- Job: tie the left and right wheel arms of an indoor robot's suspension so that both wheels rise and fall together, and serve as their common pivot.
- Datum: the robot's centre plane, with the shaft running across.
- Bearings: two plain bronze bushes, bored to suit the shaft, 20 mm long, centred 136.8 mm either side.
- Arms: 25 mm thick, centred 159.5 mm either side, bored to suit the shaft in a boss 36 mm across. They must stay parallel to each other.
- Each wheel sits 195 mm from the pivot.
- Worst load: one wheel takes everything, about 950 N. That puts 95 N m of twist between the arms and 47 N m of bending near the loaded one.
- Motion: rocks about 12° in all. Indoors, dry.
- 200 a year.

Twist decides the diameter. At 20 mm, 95 N m over the 319 mm between the arms turns the shaft 1.4°, or 4.7 mm at the wheel. A 16 mm shaft would give more than twice that.

Nominal stress is 60 MPa in shear and 60 MPa in bending. That leaves hardened steel room for the stress raised by a cross hole.

I take ground, hardened shaft stock, because its surface is already a bearing journal. It is only faced to 344 mm, flush with the arms' outer faces, and chamfered 1 mm to enter the bushes.

A clamp could slip and let the wheels go out of step. So each end has a 7.98 mm hole straight through for a pressed 8 mm pin. Each pin sees 95 N m / 20 mm = 4,750 N, about 95 MPa in shear. The stock's hardened skin, about 60 HRC, would ruin ordinary drills and reamers, so the holes are cut with solid carbide ones. Both holes are reamed in one jig, so they lie in one plane and the arms come out parallel.

The model, in OpenSCAD:

```openscad
// Cross shaft. Along z; the pins lie along y.

$fn = 96;

ARM_Y = 159.5;
ARM_T = 25;
SHAFT_D = 20;
SHAFT_PIN = [8, 32];
TIGHT = 0.02;
CHAMFER = 1;

end = ARM_Y + ARM_T / 2;

module shaft() {
    r = SHAFT_D / 2;
    rotate_extrude()
        polygon([
            [0, -end],
            [r - CHAMFER, -end],
            [r, -end + CHAMFER],
            [r, end - CHAMFER],
            [r - CHAMFER, end],
            [0, end]
        ]);
}

difference() {
    shaft();
    for (s = [-1, 1])
        translate([0, 0, s * ARM_Y])
            rotate([90, 0, 0])
                cylinder(d = SHAFT_PIN[0] - TIGHT, h = SHAFT_D + 1, center = true);
}
```
